- One sheet of a 148 mm stack that is both the stator and the outer body of an eight-pole servo motor.
- Centre: the shaft's axis. Outside: within a 110 mm square, flush with castings whose corner flutes have walls 35.5 from the axes and R6 roots.
- Bore 60: a casting's 59.96 hub centres in it, and a 58.8 rotor turns in it.
- Twelve coils, one round each tooth: 106 turns of 0.63 wire, laid by a needle that needs a 3 mm slot mouth. Slot insulation is 0.5 thick.
- Peak flux per tooth 1.84 mWb over 151 mm of iron, at up to 300 Hz. The iron is this stack and, on its rear end, 3 mm of round sheets with the same bore, slots and peg holes.
- M5 tie screws at (49.5, 30) and 5 mm pins at (49.5, −30), each repeated every 90°. Insulator pegs of 2.2 at radius 47.6 on the four axes.
- The sheets are joined by welds that must not stand out.
- 1.48 million a year.

At 1.48 million sheets a year a progressive die is the only sensible tool. The material is M400-50A in 0.5 mm, which keeps iron loss bearable at 300 Hz.

Teeth 8 mm wide carry 1.84 mWb / (8 × 151 mm²) = 1.52 T. Their sides are parallel, so the flux density stays even along the tooth. The slots reach 45 mm from the axis, measured square to the floor. Each has about 173 mm² for 66 mm² of copper, a 38 % fill that a needle can wind.

The back iron is thinnest behind the diagonal slots, at 6.1 mm. It carries at most 0.58 of a tooth's flux there, or 1.15 T.

The lobes beside the flutes hold the screw and pin holes, outside the main flux path. One wall of each flute has a groove 4 wide and 0.3 deep, so the weld seam lies below the surface.

The part in CadQuery (millimetres):

```python
"""Stator lamination."""

import math
import cadquery as cq

WIDTH = 110
FLUTE, LOBE_R, ROOT_R = 35.5, 5.5, 6  # a flute's walls from the middle, and its radii
LOBE = (WIDTH / 2 - LOBE_R, FLUTE - LOBE_R)  # centre of the lobe that a tie screw runs in
TIE_HOLE = 5.5
DOWEL_D = 5
SHEET = 0.5
SLOTS, BORE_D = 12, 60
TOOTH_W, SLOT_FLOOR, SLOT_TIP, SLOT_MOUTH, SLOT_R = 8, 45, 31.5, 3, 0.75
HALF_PITCH = 180 / SLOTS
PEG_AT = 47.6
PEG_HOLE = 2.4
GROOVE_AT, GROOVE_W, GROOVE_H = 44.8, 4, 0.3  # the shallow groove along one wall of each flute takes a weld seam


def turned(point, angle):
    c, s = math.cos(math.radians(angle)), math.sin(math.radians(angle))
    return (point[0] * c - point[1] * s, point[0] * s + point[1] * c, *point[2:])


def around(points, count):
    return [turned(p, 360 * k / count) for k in range(count) for p in points]


def mirrored(half):
    return half + [(p[0], -p[1], *p[2:]) for p in reversed(half) if abs(p[1]) > 1e-9]


TIES = around([LOBE], 4)
FREE_LOBES = around([(LOBE[0], -LOBE[1])], 4)
PEGS = around([(PEG_AT, 0)], 4)


def rounded(corners):
    """Start, crown and end of the arc at each corner (x, y, radius)."""
    spots, rounds = [cq.Vector(x, y) for x, y, _ in corners], []
    for k, (spot, (*_, radius)) in enumerate(zip(spots, corners)):
        back, ahead = (spots[k - 1] - spot).normalized(), (spots[(k + 1) % len(spots)] - spot).normalized()
        half = back.getAngle(ahead) / 2
        tangent, crown = radius / math.tan(half), radius / math.sin(half) - radius
        rounds.append((spot + back * tangent, spot + (back + ahead).normalized() * crown, spot + ahead * tangent))
    return rounds


def outline(corners):
    """A closed wire from corners (x, y, radius)."""
    rounds = rounded(corners)
    start = rounds[-1][-1]
    wire = cq.Workplane("XY").moveTo(start.x, start.y)
    for begin, crown, end in rounds:
        wire = wire.lineTo(begin.x, begin.y).threePointArc((crown.x, crown.y), (end.x, end.y))
    return wire.close()


def fluted():
    """Corners of the body's outline: a square with four flutes, each between two lobes."""
    half, wall = WIDTH / 2, FLUTE
    a, b = GROOVE_AT + GROOVE_W / 2, GROOVE_AT - GROOVE_W / 2
    dip = [(a, wall, 0.3), (a - GROOVE_H, wall - GROOVE_H, 0.3), (b + GROOVE_H, wall - GROOVE_H, 0.3), (b, wall, 0.3)]
    return around([(half, wall, LOBE_R), *dip, (wall, wall, ROOT_R), (wall, half, LOBE_R)], 4)


def slot_corners():
    """Half a slot about +x, from its floor's middle to the back of the tooth tip."""
    t, flank = math.radians(HALF_PITCH), TOOTH_W / 2
    spots = [
        (SLOT_FLOOR / math.cos(t), 0),
        turned((SLOT_FLOOR, -flank), HALF_PITCH),
        (SLOT_TIP, SLOT_TIP * math.tan(t) - flank / math.cos(t)),
    ]
    return [(*p, SLOT_R) for p in spots]


def slot():
    return mirrored(slot_corners() + [(SLOT_TIP, SLOT_MOUTH / 2, 0.3), (BORE_D / 2 - 1, SLOT_MOUTH / 2, 0.3)])


def stator_openings():
    """Bore and slots."""
    openings = cq.Workplane("XY").circle(BORE_D / 2).extrude(SHEET)
    one_slot = outline(slot()).extrude(SHEET)
    for k in range(SLOTS):
        openings = openings.union(one_slot.rotate((0, 0, 0), (0, 0, 1), HALF_PITCH + 360 * k / SLOTS))
    return openings


lamination = (
    outline(fluted())
    .pushPoints(PEGS)
    .circle(PEG_HOLE / 2)
    .pushPoints(TIES)
    .circle(TIE_HOLE / 2)
    .pushPoints(FREE_LOBES)  # for the stacking pins, then the dowels
    .circle(DOWEL_D / 2)
    .extrude(SHEET)
    .cut(stator_openings())
)

result = lamination
```
